- Right-angled housing between the last two joints of a painting robot's wrist. Datum: the point where their axes cross; z up, x forward.
- Above: a reducer's output, 72 mm across, face at z = 50, with a 50 mm hub 6 mm long and twelve M5 threads on a 62 mm circle, every 30° from x.
- In front: the next reducer's flange, 80 mm across, face at x = 56, with a 60 mm pilot 10 mm long and twelve screws M3 on a 74 mm circle, from 15°.
- Inside: two bevel gears, 34 mm across, meeting at the datum, and above them the upper reducer's bearing cap, which turns, 36 mm across, from z = 25 (its screw heads) to 44; all in grease that is renewed.
- Carries 15 kg; torque about z 43 N m lasting, 120 N m peak.
- Both joints need a gauge hole for setting zero.
- Solvent mist, frequent wiping.
- 300 a year.

A short elbow with a curved room inside suits a sand casting in A356 round one core. Only the two faces and their pilots are then bored, which sets the right angle between the joints.

The room is 44 mm across on the upper leg and 38 mm on the front leg, enough for the gears and for the bearing cap, which clears the wall by 4 mm. Outside, the upper leg is 90 mm, narrowing to 84 at its face, and the front leg 82 mm. A flat across the outer corner leaves a 7 mm skin.

Screws for the upper joint must come from below, and the front leg blocks those near x. Six of the twelve threads are used, at ±60°, ±90° and ±150°, with the screw heads sunk to z = 19. For 120 N m each needs 120 / (6 × 0.031 × 0.15) = 4.3 kN, which an M5 can give. The sinks stay at least 2.8 mm clear of the room.

Left open to the mist, the sinks would be pockets 10 mm wide and up to 50 mm deep; no cloth reaches into them, so the part couldn't be wiped clean. Each is therefore shut by a solid polyethylene plug, 25 mm long and a light press fit in the 10 mm sink, pressed in once the screws are tight and cut flush with the casting. The mouths slant at about 45°, so a hollow plug would be cut open. To undo the joint, the plugs are drawn with a wood screw, and new ones go in afterwards.

Two M8 plugs let grease in and out, and each face has a 3 mm gauge hole beside it.

The part in build123d (millimetres):

```python
"""Swing body."""

import math
from collections import namedtuple
from functools import cache
from build123d import *

WRIST_DROP = 134
TO_X = Rot(0, 90, 0)
FLIP = Rot(180, 0, 0)
LEAD_IN, MOUTH = 0.5, 0.8  # on turned edges, and on the castings' bores
PITCH = {3: 0.5, 4: 0.7, 5: 0.8, 6: 1.0, 8: 1.25, 10: 1.5, 12: 1.75, 16: 2.0, 20: 2.5, 24: 3.0}
CORE = {3: 2.5, 4: 3.3, 5: 4.2, 6: 5.0, 8: 6.8, 10: 8.5, 12: 10.2, 16: 14.0, 20: 17.5, 24: 21.0}
CLEAR = {3: 3.4, 4: 4.5, 5: 5.5, 6: 6.6, 8: 9.0, 10: 11.0, 12: 13.5, 16: 17.5, 20: 22.0}
SINK = {3: 6.5, 4: 8.0, 5: 10.0, 6: 11.0, 8: 15.0, 10: 18.0, 12: 20.0}


def sin(degrees):
    return math.sin(math.radians(degrees))


def cos(degrees):
    return math.cos(math.radians(degrees))


def broken(profile, edge=LEAD_IN):
    """A profile of (diameter, z) as corners (radius, z), counter-clockwise, with a lead-in on each square outer edge. A third number is that corner's own chamfer."""
    points = [(p[0] / 2, p[1], p[2] if len(p) > 2 else None) for p in profile]
    if sum(a[0] * b[1] - b[0] * a[1] for a, b in zip(points, points[1:] + points[:1])) < 0:
        points.reverse()
    corners = []
    for before, (r, z, own), after in zip(points[-1:] + points[:-1], points, points[1:] + points[:1]):
        a, b = Vector(before[0] - r, before[1] - z), Vector(after[0] - r, after[1] - z)
        square = r > 0 and abs(a.dot(b)) < 1e-6 and b.cross(a).Z > 0 and min(a.length, b.length) > 2.5 * edge
        size = own if own is not None else edge * square
        corners += [(r + v.X * size, z + v.Y * size) for v in (a.normalized(), b.normalized())] if size else [(r, z)]
    return corners


def half_section(profile, edge=LEAD_IN):
    """The sketch that is revolved about z."""
    return Face(Wire.make_polygon([(r, 0, z) for r, z in broken(profile, edge)]))


def spun(profile, at=Location()):
    """A round body, to add or to cut with."""
    return at * Solid.revolve(half_section(profile, 0), 360, Axis.Z)


def rod(d, z0, z1, at=Location()):
    return at * Solid.make_cylinder(d / 2, abs(z1 - z0), Plane.XY.offset(min(z0, z1)))


def mouth(d, at):
    """The lead-in of a bore that starts at a place."""
    return spun([(0, 0), (d + 2 * MOUTH, 0), (d, -MOUTH), (0, -MOUTH)], at)


def block(x0, x1, y0, y1, z0, z1, at=Location()):
    return at * Solid.make_box(x1 - x0, y1 - y0, z1 - z0, Plane((x0, y0, z0)))


def above(plane, z0, z1=900):
    """All that lies between two levels over a plane."""
    return block(-900, 900, -900, 900, z0, z1, plane)


def circle_of(count, d, z=0, start=0, turn=Location()):
    """Places on a bolt circle."""
    return [Rot(0, 0, start + 360 * k / count) * Pos(d / 2, 0, z) * turn for k in range(count)]


Bore = namedtuple("Bore", "at d depth tap thread pitch sink through reamed", defaults=(0, 0, 0, None, False, False))


def tapped(places, m, thread, through=False, pitch=None):
    core, pitch = m - pitch if pitch else CORE[m], pitch or PITCH[m]
    return [Bore(at, core, thread if through else thread + 2.5 * pitch, m, thread, pitch, None, through) for at in places]


def clearance(places, m, depth, sink=0, wide=0):
    return [Bore(at, CLEAR[m], depth, sink=(wide or SINK[m], sink) if sink else None, through=True) for at in places]


def gauge_hole(at, d=6):
    """One of two holes across a joint, which take the pins of the mastering gauge when the axis stands at its zero."""
    return [Bore(at * Pos(0, 0, 1), d, d + 1, reamed=True)]


def cutters(holes):
    tools = []
    for h in holes:
        first = [h.sink] if h.sink else [(h.tap, h.thread)] if h.tap and not h.through else []
        d = h.tap if h.tap and h.through else h.d
        steps = [(0, 0.01), ((first or [(d, 0)])[0][0], 0.01), *(p for wide, deep in first for p in ((wide, -deep), (d, -deep)))]
        tools.append(spun([*steps, (d, -h.depth), (0, -h.depth - (0 if h.through else 0.3 * d))], h.at))
    return tools


def moved(at, places, then=Location()):
    return [at * p * then for p in places]


def radial(count, d, z, start):
    """Places round a cylinder, their z pointing outward."""
    return circle_of(count, d, z, start, TO_X)


Wave = namedtuple("Wave", "outside thick pilot depth circle screw output face hub hub_end out_circle out_screw out_count shaft bore start end shaft_circle")
WAVE5 = Wave(90, 14, 76, 20, 84, 3, 72, 18, 50, 24, 62, 5, 12, 30, 21, -25, 27, 25.5)
WAVE6 = Wave(80, 13, 60, 10, 74, 3, 64, 17, 40, 20, 54, 3, 8, 12, 0, -28, 14, 0)


def wave_screws(wave, z=0):
    return circle_of(12, wave.circle, z, 15)


GREASE_PLUGS = {8: (1, 8), 14: (1.5, 10), 20: (1.5, 10)}  # DIN 906: each thread's pitch and length


def grease_holes(places, depth, m=8):
    pitch, length = GREASE_PLUGS[m]
    return [Bore(at, m - pitch, depth, m, length + 3, pitch) for at in places]


FACE5 = 66
FACE6 = 56
Elbow = namedtuple("Elbow", "inlet outlet flat room inlet_room throat outlet_room")
SWING_FACE = WRIST_DROP - FACE5 - WAVE5.face
SWING_ELBOW = Elbow(Location(), TO_X, 22, 44, SWING_FACE + WAVE5.face - WAVE5.hub_end, 38, FACE6 - WAVE6.depth)
SWING_OUTSIDE = 90
SWING_LEG = WAVE6.outside + 2
ELBOW_SKIN = 7
SWING_STEPS = ([(WAVE5.hub, WAVE5.hub_end - WAVE5.face + 0.5)], [(WAVE6.pilot, WAVE6.depth + 0.5)])
SWING_BOLTS, SWING_BOLT_SEAT = [circle_of(1, WAVE5.out_circle, 0, side * angle, FLIP)[0] for angle in (60, 90, 150) for side in (1, -1)], 19  # from underneath, clear of the next reducer
SWING_PORTS = (radial(1, SWING_OUTSIDE - 1, 30, 180)[0], SWING_ELBOW.outlet * radial(1, SWING_LEG + 1.5, 34, 270)[0])


def past_flat(elbow, distance):
    """All that lies beyond the flat, which is crowned 2 degrees from the plane of the legs."""
    a, b = Plane(elbow.inlet).z_dir, Plane(elbow.outlet).z_dir
    out, across = -(a + b).normalized(), a.cross(b)
    return [above(Location(Plane(out * distance, z_dir=out * cos(2) + across * sin(2 * side))), 0, 200) for side in (1, -1)]


def capsule(d, length, at):
    """A round end on the origin, and a cylinder along z."""
    r = d / 2
    edges = [Edge.make_three_point_arc((0, 0, -r), (r * sin(45), 0, -r * sin(45)), (r, 0, 0)), *Wire.make_polygon([(r, 0, 0), (r, 0, length), (0, 0, length), (0, 0, -r)], close=False).edges()]
    return at * Solid.revolve(Face(Wire(edges)), 360, Axis.Z)


@cache
def wrist_room(elbow):
    with BuildPart() as room:
        add([capsule(elbow.room, elbow.inlet_room, elbow.inlet), rod(elbow.throat, 3, elbow.outlet_room, elbow.outlet)])
        add(past_flat(elbow, elbow.flat - ELBOW_SKIN), mode=Mode.SUBTRACT)
    return room.part


def leg_faces(elbow, inlet, outlet):
    return elbow.inlet * Pos(0, 0, inlet), elbow.outlet * Pos(0, 0, outlet)


SWING_FACES = leg_faces(SWING_ELBOW, SWING_FACE, FACE6)


def make_wrist_housing(body, elbow, faces, steps, holes):
    with BuildPart() as housing:
        add(body)
        add([wrist_room(elbow), *(rod(d, -depth, 0, at) for at, leg in zip(faces, steps) for d, depth in leg)], mode=Mode.SUBTRACT)
        add([mouth(leg[0][0], at) for at, leg in zip(faces, steps)] + cutters(holes), mode=Mode.SUBTRACT)
    return housing.part


@cache
def swing_body():
    with BuildPart() as body:
        add(capsule(SWING_OUTSIDE, SWING_FACE, SWING_ELBOW.inlet))
        add(spun([(SWING_OUTSIDE + 2, 8), (SWING_OUTSIDE - 6, SWING_FACE), (SWING_OUTSIDE + 2, SWING_FACE)], SWING_ELBOW.inlet), mode=Mode.SUBTRACT)
        add(spun([(0, 5), (SWING_LEG + 2, 5), (SWING_LEG, FACE6 - 10), (SWING_LEG, FACE6), (0, FACE6)], SWING_ELBOW.outlet))
        add(past_flat(SWING_ELBOW, SWING_ELBOW.flat), mode=Mode.SUBTRACT)
    return body.part


def swing_holes():
    below = SWING_LEG / 2 - 3  # where the counterbores start; a polyethylene plug, cut flush, shuts each one over its screw
    return (clearance(moved(Pos(0, 0, -below), SWING_BOLTS), WAVE5.out_screw, below + SWING_FACE, below + SWING_BOLT_SEAT) + tapped(moved(SWING_FACES[1], wave_screws(WAVE6)), WAVE6.screw, 8.5)
            + grease_holes(SWING_PORTS, (SWING_OUTSIDE - SWING_ELBOW.room) / 2) + gauge_hole(SWING_FACES[0] * radial(1, SWING_OUTSIDE - 4, -7, 90)[0], 3) + gauge_hole(SWING_FACES[1] * radial(1, SWING_LEG, -6, 90)[0], 3))


@cache
def make_swing_body():
    return make_wrist_housing(swing_body(), SWING_ELBOW, SWING_FACES, SWING_STEPS, swing_holes())


result = make_swing_body()
```
